Two of these sit together in a case's lid, centred 90 mm to the left of its middle and 60 mm to the rear, and press on the crown of a 25 kg camera, which lies 32 mm below the lid's foam ceiling when the case is shut. Foam blocks at both sides leave 170 mm of room across, and the crown is flat for 80 mm that way and 60 mm front to rear. Each pad takes about 40 N in a 2 g jolt with the case upside down and must not mark a painted housing; 6,000 a year.

A pad that only just reaches the crown would let the camera rattle, so I make it 35 mm high, 3 mm more than the gap. Closed-cell polyethylene foam takes up that 3 mm each time the lid shuts and doesn't scratch paint.

In plan it is 76 x 30 mm, so a pair covers 76 x 60 mm and stays on the flat of the crown. At 40 N a pad bears 40 / 2,280 mm² = 18 kPa, well within a light squeeze.

The block is profile-cut from 30 mm foam, lying on its side. The pressing edges at its left and right are rounded by 8 mm. The flat back is welded to the lid's foam.

CAD program (CadQuery, mm):

```python
"""Lid pad, drawn on its side: the welded back is y = 0, and +Y points down to the camera when the case is shut."""

import cadquery as cq

FACE_T = 30
LID_PAD_L = 76
LID_PAD_H = 35

thick = FACE_T
ends = 8

result = (
    cq.Workplane("XY")
    .rect(LID_PAD_L, LID_PAD_H)
    .extrude(thick / 2, both=True)
    .translate((0, LID_PAD_H / 2, 0))
    .edges("|Z and >Y")
    .fillet(ends)
)
```
